Two of these hold a linear slide on a lab bench. The slide's beam is 45 mm wide with a flat underside. Two slots run along it, 14.5 mm either side of its centreline; their mouths are 5.2 mm wide and 1.8 deep, and they take M5 slot nuts. The bench has M6 holes in fours, 50 mm along the beam and 57 across, centred on it.

The foot goes on the beam first. The whole slide is then set on the bench and screwed down from above with ordinary M6 cap screws, whose heads are 10 mm wide. The foot should keep itself in line with the beam while it is slid along to suit the bench.

In the worst case one foot takes 38 kg and a tilting moment of 51 N m about the beam's length. Stay under 20 mm high. 600 a year.

Screwing down from above decides the width. The M6 holes are 28.5 mm from the centreline, so a 10 mm head clears the beam by 1 mm. The plate is 70 mm wide, 65 long and 11 high, milled from 6061.

The M6 heads sink into counterbores that leave 3.5 mm under them. The M5 screws to the slot nuts go in from below, on a pattern of 30 x 29 mm. Their heads lie in bores 6.7 deep, 1.7 below the surface, so the foot sits flat on the bench.

Under 51 N m the beam tips about the edge of its flat underside, 36 mm from the far pair of M5 screws: 51,000 / 36 / 2 = 710 N each, which M5 bears well.

Two tongues, 5.0 mm wide and 1.5 high, enter one slot near the ends of the plate. They have 0.2 mm of play in the mouth, so the foot slides but stays in line. A pad 52 mm wide, raised 2 mm, carries the beam.

The part in build123d (millimetres):

```python
"""Foot."""

from build123d import *

SIDES = (-1, 1)
DOWN = (Align.CENTER, Align.CENTER, Align.MAX)
EDGE = 0.4  # broken edges
PLAY = 0.1  # a side, between a tongue and the slot's mouth
CLEARANCE = {3: 3.4, 4: 4.5, 5: 5.5, 6: 6.6}
SLOT_Y = 14.5
SLOT_MOUTH = 5.2
CORNER_R = 5
DOWEL_D = 6
DOWEL_SEAT_D = DOWEL_D - 0.02
PLATE_T, PAD_H = 11, 2
FOOT_L = 65
FOOT_W = 70
FOOT_PAD_W = 52
FOOT_HOLES, FOOT_M, FOOT_BORE_D, FOOT_SEAT_Z = (50, 57), 6, 11, 3.5
FOOT_SLOT_PITCH = 30
SLOT_M = 5
SLOT_BORE_D = 9.5
SLOT_BORE_DEPTH = 6.7
TONGUE_L, TONGUE_H, TONGUE_R, TONGUE_INSET, TONGUE_LEAD_IN = 10, 1.5, 1, 0.5, 0.3  # one at each end of a plate, both in the same slot
FOOT_TONGUE_W = SLOT_MOUTH - 2 * PLAY


def bored(d, depth):
    Cylinder(d / 2, depth, align=DOWN, mode=Mode.SUBTRACT)


def countersunk(d):
    Cone(0, d / 2, d / 2, align=DOWN, mode=Mode.SUBTRACT)


def across(x, way=1):
    """The plane square to the slide at x, facing that way along it; its y is up."""
    return Plane((x, 0, 0), x_dir=(0, way, 0), z_dir=(way, 0, 0))


def tongues(length):
    return [(end * ((length - TONGUE_L) / 2 - TONGUE_INSET), SLOT_Y) for end in SIDES]


def mounting_plate(length, width, pad_w, pad_r, tongue_w, slot_pitch, holes, m, bore_d, seat_z, dowels):
    with BuildPart() as part:
        with BuildSketch():
            RectangleRounded(length, width, CORNER_R)
        extrude(amount=PLATE_T - PAD_H)
        chamfer(part.edges().filter_by(Axis.Z, reverse=True), EDGE)
        with BuildSketch(across(0)) as pad:
            with Locations((0, PLATE_T)):
                Rectangle(pad_w, 2 * PAD_H, align=DOWN[1:])
            if pad_r:
                fillet(pad.vertices().group_by(Axis.Y)[-1], pad_r)
        extrude(amount=length / 2, both=True)
        with BuildSketch(Plane.XY.offset(PLATE_T)):
            with Locations(*tongues(length)):
                RectangleRounded(TONGUE_L, tongue_w, TONGUE_R)
        extrude(amount=TONGUE_H)
        chamfer(part.edges().group_by(Axis.Z)[-1], TONGUE_LEAD_IN)
        for x, y in dowels:
            with Locations((x, y, PLATE_T)):
                bored(DOWEL_SEAT_D, PLATE_T)
                countersunk(DOWEL_D + 2 * EDGE)
        with Locations((0, 0, PLATE_T)), GridLocations(*holes, 2, 2):
            bored(CLEARANCE[m], PLATE_T)
            bored(bore_d, PLATE_T - seat_z)
        with Locations(Plane((0, 0, 0), x_dir=(1, 0, 0), z_dir=(0, 0, -1))), GridLocations(slot_pitch, 2 * SLOT_Y, 2, 2):
            bored(CLEARANCE[SLOT_M], PLATE_T)
            bored(SLOT_BORE_D, SLOT_BORE_DEPTH)
    return part.part


FOOT = (FOOT_L, FOOT_W, FOOT_PAD_W, PAD_H, FOOT_TONGUE_W, FOOT_SLOT_PITCH, FOOT_HOLES, FOOT_M, FOOT_BORE_D, FOOT_SEAT_Z, [])

result = mounting_plate(*FOOT)
```
